The electronics bay of a spraying drone needs a lower shell, 500 a year. It must keep out mist and rinsing water and stand sunlight. Datum: centre of the bay, at the seam with the canopy.

- Canopy: 2.6 mm wall, whose inner 1.4 mm is relieved to 4 mm above the seam and holds a 1.5 mm sponge strip. Its screw bosses end 26 mm up at (±128, ±20). Its gate, 14 mm wide at (154, 0), leaves a stub just below the seam.
- Arm grommets: 48 mm necks on the diagonals, 176 mm out.
- Frame plate: underside at -26 mm, 3.5 mm tapping screws at (±102, ±32), (±56, ±116).
- Leg sockets: hang from the plate within x 94 to 138, y 55 to 85 in each quadrant, leaning out 18°. Beside each, at (±123, ±89), an M4 screw head 7.6 mm wide stands 2.2 mm out of the plate's underside.
- Cable glands M20: (-35, 110), (0, 110), (80, 10).
- Front, at -y: camera, two M3 screws 40 mm apart and a 6 mm plug, 12 mm down.
- Side at -x: antenna thread 6.35 mm, y = 70, 9 mm down.

Room: 340 mm square, down to 55 mm below the seam.

ASA stands sunlight, and moulding puts the bosses, posts and collars into one piece. The wall is 2.6 mm, the sides have 3° of draft, and the shell is 44 mm deep.

Water is the main problem. A 3 mm lip stands inside the canopy's skirt and presses on the sponge. Round each leg socket a collar leans with the leg and rises to 2 mm below the frame plate, where a foam ring can close the gap.

Four hollow posts carry the canopy screws. They run from the floor to the canopy's bosses, so a driver enters from below while the bay stays shut. The eight plate bosses have blind holes. Two 5 mm holes at the floor drain condensation. Smaller ones would not do: surface tension holds about 15 mm of water above a 2 mm outlet, so some 12 mm would stand on the floor. At 5 mm it holds about 6 mm, which leaves about 3 mm on the floor. The frame plate lies over both holes and stops splashes from below.

The gland holes lie in the mould's opening direction and are moulded at 20.2 mm. The camera and antenna holes pierce the side walls. I drill those in a jig, which saves side cores at this volume.

CAD program (build123d, mm):

```python
"""Belly."""

import copy
import functools
import math
from build123d import *

ARM_Z = 520  # height of the seam above the ground, from which all names in _Z count; the solid itself has the seam at z = 0
DIAGONALS = (225, 315, 45, 135)
SADDLE_H = 23
LOWER_T = 3
DECK_Z = ARM_Z - SADDLE_H  # top of the frame plate
UNDER_Z = DECK_Z - LOWER_T
GLANDS = [(-35, 110), (0, 110), (80, 10)]
GLAND_HOLE = 20.2
SHELL_WALL, SHELL_DRAFT = 2.6, 3
SKIRT_T = 1.2
LIP_PLAY = 0.15
LIP_H = 3
SHOULDER_PLAN = [(52, -126), (70, -151), (98, -151), (150, -99), (154, 0), (150, 99), (98, 151), (70, 151), (52, 126)]
GATE_W, GATE_ROOM = 14, 0.6  # the canopy's gate, and the relief for its stub in the belly's rim
SHOULDER_CORNER, SHOULDER_EDGE = 13, 7
SPINE_W, SPINE_L, SPINE_EDGE = 170, 280, 6
CROWN_R, SHOULDER_TOP, SPINE_TOP = 520, 60, 53
BELLY_DEPTH, BELLY_FLAT, BELLY_SIDE, BELLY_EDGE = 44, 112, 28, 5
FACET_R = 176  # the corner faces, from the centre
GROMMET_NECK = 48
SHELL_POSTS, POST_TOP = [(x, y) for x in (-128, 128) for y in (-20, 20)], 26
BELLY_BOSSES = [(sx * x, sy * y) for x, y in ((102, 32), (56, 116)) for sx in (-1, 1) for sy in (-1, 1)]
WELL = (93, 139.5, 54.5, 94)
WELL_CORNER = 6
WELL_GAP = 2
DRAINS, DRAIN_D = [(-80, -60), (80, -60)], 5  # surface tension would hold 12 mm of water on the floor over 2 mm holes
CAMERA_Z = 504
CAMERA_PITCH = 40
WHIP_Y = 70
WHIP_Z = 511
SPLAY = 18
ADD, CUT, KEEP = Mode.ADD, Mode.SUBTRACT, Mode.INTERSECT


def sin(a):
    return math.sin(math.radians(a))


def cos(a):
    return math.cos(math.radians(a))


def tan(a):
    return math.tan(math.radians(a))


def polar(r, a, about=(0, 0)):
    return (about[0] + r * cos(a), about[1] + r * sin(a))


def outline(points, radius=0, plane=Plane.XY):
    """A sketch through the points, with rounded corners."""
    ahead = points[1:] + points[:1]
    if sum(a[0] * b[1] - a[1] * b[0] for a, b in zip(points, ahead)) < 0:
        return outline(points[::-1], radius, plane)
    face = Face(Wire.make_polygon(points))
    corners = [Vector(b) for a, b, c in zip(points[-1:] + points, points, ahead) if (Vector(b) - Vector(a)).get_angle(Vector(c) - Vector(b)) > 0.5]
    if radius:
        face = face.fillet_2d(radius, [v for v in face.vertices() if any((Vector(v) - p).length < 0.01 for p in corners)])
    return plane * face


def oblong(x0, x1, y0, y1, radius=0, plane=Plane.XY):
    return outline([(x0, y0), (x1, y0), (x1, y1), (x0, y1)], radius, plane)


def level(z):
    return Plane.XY.offset(z)


def block(x0, x1, y0, y1, z0, z1):
    return Solid.make_box(x1 - x0, y1 - y0, z1 - z0, Plane((x0, y0, z0)))


def rod(d, a, b, far_d=None):
    """A cylinder, or a cone, from point to point."""
    run = Vector(b) - Vector(a)
    plane = Plane(a, z_dir=run)
    return Solid.make_cone(d / 2, far_d / 2, run.length, plane) if far_d else Solid.make_cylinder(d / 2, run.length, plane)


def post(d, z0, z1, at=(0, 0), draft=0):
    """An upright pin of diameter d at z0, which narrows toward z1 by its draft."""
    return rod(d, (*at, z0), (*at, z1), d - 2 * abs(z1 - z0) * tan(draft) if draft else None)


def pattern(feature, places):
    return [place * copy.deepcopy(feature) for place in places]


def facing(at, way, x=None):
    """A place whose z points that way."""
    return Plane(at, x_dir=x, z_dir=way).location


LEG_CORNERS = [(-1, -1), (1, -1), (1, 1), (-1, 1)]


def pillow_plans(inset):
    """Spine and shoulder on the seam plane, moved in by inset."""
    plans = oblong(-SPINE_W / 2, SPINE_W / 2, -SPINE_L / 2, SPINE_L / 2, SHOULDER_CORNER), outline(SHOULDER_PLAN, SHOULDER_CORNER)
    return [Face(plan.outer_wire().offset_2d(-inset)) if inset else plan for plan in plans]


def seam_band(outer, inner, z0, z1, draft=0):
    """A band round the seam, between two insets, which stops at each grommet."""
    with BuildPart() as band:
        for inset, mode, taper in ((outer, ADD, draft), (inner, CUT, 0)):
            spine, shoulder = pillow_plans(inset)
            for plan in (spine, shoulder, Rot(0, 0, 180) * shoulder):
                extrude(Pos(0, 0, z0) * plan, z1 - z0, dir=(0, 0, 1), taper=taper, mode=mode)
        add([Rot(0, 0, a) * block(FACET_R - 12, FACET_R + 10, -GROMMET_NECK / 2, GROMMET_NECK / 2, z0 - 1, z1 + 1) for a in DIAGONALS], mode=CUT)
    return band.part


@functools.cache
def shell_body(up, inset):
    """Canopy (up = 1) or belly (-1) as a solid on the seam plane, its skin moved in by inset: a spine between two shoulders."""
    pillows = []
    for plan, top, edge in zip(pillow_plans(inset), (SPINE_TOP, SHOULDER_TOP), (SPINE_EDGE, SHOULDER_EDGE)):
        with BuildPart() as pillow:
            extrude(plan, 70, dir=(0, 0, 1), taper=SHELL_DRAFT)
            if up > 0:
                with Locations(Location((0, 0, top - CROWN_R), (90, 90, 0))):
                    Sphere(CROWN_R - inset, mode=KEEP)
            else:
                deep = BELLY_DEPTH - inset - (top == SPINE_TOP)
                slope = (BELLY_DEPTH - BELLY_SIDE) / (SHOULDER_PLAN[3][0] - BELLY_FLAT)
                floor = outline([(-300, -120), (300, -120), (300, deep - slope * (300 - BELLY_FLAT + inset / 4)), (BELLY_FLAT - inset / 4, deep), (-300, deep)],
                                30 - inset, Plane.XZ)
                extrude(floor, 200, both=True, mode=KEEP)
            roof = pillow.faces().filter_by(lambda f: f.normal_at().Z > 0.5)
            fillet([e for e in roof.edges() if sum(any(e.is_same(g) for g in f.edges()) for f in roof) == 1], (edge if up > 0 else BELLY_EDGE) - inset)
        pillows.append(pillow.part)
    with BuildPart() as body:
        add(pillows)
        add(pattern(pillows[1], [Rot(0, 0, 180)]))
    return body.part if up > 0 else Rot(0, 180, 0) * body.part


def arm_notches():
    return [rod(GROMMET_NECK, (*polar(FACET_R - 12, a), 0), (*polar(FACET_R + 10, a), 0)) for a in DIAGONALS]


def leg_wells(grow):
    """The openings for the leg sockets, which lean with them; grown, the collars that rise round them to just below the frame plate."""
    x0, x1, y0, y1 = WELL
    top = UNDER_Z - WELL_GAP - ARM_Z
    deep = BELLY_DEPTH + top + 1
    wells = []
    for sx, sy in LEG_CORNERS:
        rims = [oblong(*sorted((sx * (x0 - g), sx * (x1 + g + lean))), *sorted((sy * (y0 - g), sy * (y1 + g))), WELL_CORNER + g, level(z)).outer_wire()
                for z, g, lean in ((top, grow, 0), (top - deep, grow + deep * tan(1), deep * tan(SPLAY)))]
        wells.append(Solid.make_loft(rims, True))
    return wells


def belly_post_cores():
    return [post(10, -BELLY_DEPTH - 2, POST_TOP - SHELL_WALL, at, 1) for at in SHELL_POSTS] + [post(3.8, POST_TOP - 3, POST_TOP, at) for at in SHELL_POSTS]


def gate_relief():
    x, w = SHOULDER_PLAN[4][0], GATE_W / 2 + 1
    return block(x - SKIRT_T - LIP_PLAY, x + 1, -w, w, -GATE_ROOM, 0)


@functools.cache
def belly_moulding():
    with BuildPart() as belly:
        add(shell_body(-1, 0))
        add([shell_body(-1, SHELL_WALL), gate_relief()], mode=CUT)
        add([wall & shell_body(-1, SHELL_WALL / 2) for wall in leg_wells(SHELL_WALL)])
        add(arm_notches() + leg_wells(0), mode=CUT)
        add(seam_band(SKIRT_T + LIP_PLAY, SHELL_WALL, 0, LIP_H, SHELL_DRAFT))
        for at in SHELL_POSTS:
            add(post(14, -BELLY_DEPTH, POST_TOP, at, 1) & (shell_body(-1, 1) + block(-200, 200, -200, 200, -10, POST_TOP)))
        for at in BELLY_BOSSES:
            add(post(7.5, 1.5 - BELLY_DEPTH, -SADDLE_H - LOWER_T, at, 1))
            add(post(2.8, -SADDLE_H - LOWER_T, 4 - BELLY_DEPTH, at, 0.5), mode=CUT)
        add(belly_post_cores(), mode=CUT)
        add([post(d, -BELLY_DEPTH - 1, SHELL_WALL + 2 - BELLY_DEPTH, at) for d, places in ((GLAND_HOLE, GLANDS), (DRAIN_D, DRAINS)) for at in places], mode=CUT)
    return belly.part


CAMERA = facing((0, -SPINE_L / 2 + (ARM_Z - CAMERA_Z) * tan(SHELL_DRAFT), CAMERA_Z - ARM_Z), (0, -cos(SHELL_DRAFT), -sin(SHELL_DRAFT)), (1, 0, 0))
SIDE_TURN = math.degrees(math.atan2(SHOULDER_PLAN[4][0] - SHOULDER_PLAN[5][0], SHOULDER_PLAN[5][1]))
WHIP = Pos(WHIP_Y * tan(SIDE_TURN) - SHOULDER_PLAN[4][0], WHIP_Y, 0) * Rot(0, 0, -SIDE_TURN) * facing(((ARM_Z - WHIP_Z) * tan(SHELL_DRAFT), 0, WHIP_Z - ARM_Z),
        (-cos(SHELL_DRAFT), 0, -sin(SHELL_DRAFT)), (0, -1, 0))
BELLY_DRILLINGS = [(CAMERA * Pos(-CAMERA_PITCH / 2, 4), 3.4), (CAMERA * Pos(CAMERA_PITCH / 2, 4), 3.4), (CAMERA * Pos(0, 4), 7), (WHIP, 6.5)]

with BuildPart() as belly:
    add(belly_moulding())
    add([place * post(d, 2, -5) for place, d in BELLY_DRILLINGS], mode=CUT)

result = belly.part
```
